Above a machine, square tubes reach out to the yarn creels. Each needs a short support on top of a roof arm, and the same part should hold together what is stacked there.

From the arm's top face:

- Upward: a flat ring, 30 mm wide and 12 mm thick, lies on the arm. The square tube's underside is at 85 mm. An M8 × 16 screw comes down through its 2 mm lower wall.
- Downward: the arm is 40 mm deep. Under it hangs a rod with an M10 thread, 26 mm deep, that has to be drawn up tight.

Ring and arm have 11 mm holes in line. The tube and what it carries weigh about 60 N; someone may push it sideways with 100 N, at 100 mm above the arm. We build 480 a year.

This is a spacer and a bolt in one, so I turn it from bright mild steel bar.

The body is 73 mm high, which is 85 less the ring's 12. At 32 mm across it covers the ring's full width. A sideways push of 100 N acts 88 mm above that seat and gives 8.8 N m. With a lever of 15 mm to the ring's edge, the stud takes 590 N, about 10 MPa.

The M10 stud is 72 mm long: 12 for the ring, 40 for the arm, and 20 in the rod below. Only the last 24 mm are threaded.

The top has an M8 thread 22 mm deep, where the screw engages 14 mm. Halfway up, a 10 mm cross hole takes a bar for tightening, so the round body needs no flats. The hole stays clear of the thread above it.

The part in build123d (millimetres):

```python
"""Stanchion. Its stud holds tube ring and hanger to an arm. The body's seat on the ring is z = 0, so the arm's top face is z = -12."""

from collections import namedtuple
from math import radians, tan
from build123d import *

COARSE = {3: 0.5, 4: 0.7, 5: 0.8, 6: 1, 8: 1.25, 10: 1.5, 12: 1.75, 16: 2, 20: 2.5}
CROWN_Z = 2080
CROWN_T = 15
ARM = 40
STANCHION_D = 32
STANCHION_STUD = (10, 72, 24)
STANCHION_THREAD = (8, 22)
ARM_TOP = CROWN_Z + CROWN_T + ARM
TUBE_RING = (30, 12)
OUTRIGGER = 30
OUTRIGGER_Z = 2235
STANCHION_H = OUTRIGGER_Z - OUTRIGGER / 2 - ARM_TOP - TUBE_RING[1]
UP = (0, 0, 1)
DOWN = (0, 0, -1)
LEFT = (0, 1, 0)
CUT = Mode.SUBTRACT
STANDING = (Align.CENTER, Align.CENTER, Align.MIN)
Drilling = namedtuple("Drilling", "points direction d depth pitch counterbore fit", defaults=(None, None, False))


def way(place, direction):
    return tuple((place * Pos(*direction)).position - place.position)


def aim(point, direction):
    """A place whose z axis points that way; its x axis points up if z lies level."""
    return Plane(point, x_dir=UP if abs(direction[2]) < 1e-9 else None, z_dir=direction).location


def outline(corners, plane=Plane.XY):
    """A sketch through corners (u, v) or (u, v, radius)."""
    clockwise = sum((b[0] - a[0]) * (b[1] + a[1]) for a, b in zip(corners, corners[1:] + corners[:1])) > 0
    with BuildSketch(plane) as sketch:
        Polygon(*[c[:2] for c in corners[::-1 if clockwise else 1]], align=None)
        for u, v, radius in (c for c in corners if len(c) == 3):
            fillet(sketch.vertices().sort_by_distance((u, v, 0))[0], radius)
    return sketch.sketch


def turned(corners, mode=Mode.ADD, at=Location(), arc=360):
    """Revolves corners (r, z) about the z axis of a place."""
    revolve(at * outline(corners, Plane.XZ), Axis(at.position, way(at, UP)), arc, mode=mode)


def steps(z, *stages, bore=0):
    """The profile of a stepped round piece that starts at z: (diameter, up to z) for each step."""
    corners = [(bore / 2, z)]
    for d, top in stages:
        corners += [(d / 2, z), (d / 2, top)]
        z = top
    return corners + [(bore / 2, z)]


def pins(points, direction, d, length, mode=Mode.ADD):
    with Locations(*[aim(p, direction) for p in points]):
        Cylinder(d / 2, length, align=STANDING, mode=mode)


def holes(points, direction, d, depth):
    pins(points, direction, d, depth, CUT)


def tapped(points, direction, d, depth, pitch=None, counterbore=None):
    return Drilling(points, direction, d, depth, pitch or COARSE[d], counterbore)


def drill(table, pointed=False):
    for row in table:
        holes(row.points, row.direction, row.d, row.depth)
        if row.counterbore:
            holes(row.points, row.direction, *row.counterbore)
        for point in row.points if pointed else ():
            r = (row.d - (row.pitch or 0)) / 2
            turned([(0, row.depth), (r, row.depth), (0, row.depth + r * tan(radians(20)))], CUT, aim(point, row.direction))


def contour(z, *stages):
    """The outside or the bore of a stepped round piece that starts at z: (diameter, up to z) for each step."""
    return steps(z, *stages)[1:-1]


def studded(stud, d, height):
    """The outside of a rod that stands on z = 0, with a threaded stud below."""
    size, length, _ = stud
    return [(size / 2 - COARSE[size], -length), *contour(COARSE[size] - length, (size, 0), (d, height))]


def shaft_section(outside):
    return [(0, outside[0][1]), *outside, (0, outside[-1][1])]


def tommy_hole(d, z, size=10):
    return [Drilling([(0, -d / 2, z)], LEFT, size, d)]


with BuildPart() as p:
    turned(shaft_section(studded(STANCHION_STUD, STANCHION_D, STANCHION_H)))
    drill([tapped([(0, 0, STANCHION_H)], DOWN, *STANCHION_THREAD)], pointed=True)
    drill(tommy_hole(STANCHION_D, STANCHION_H / 2))

result = p.part
```
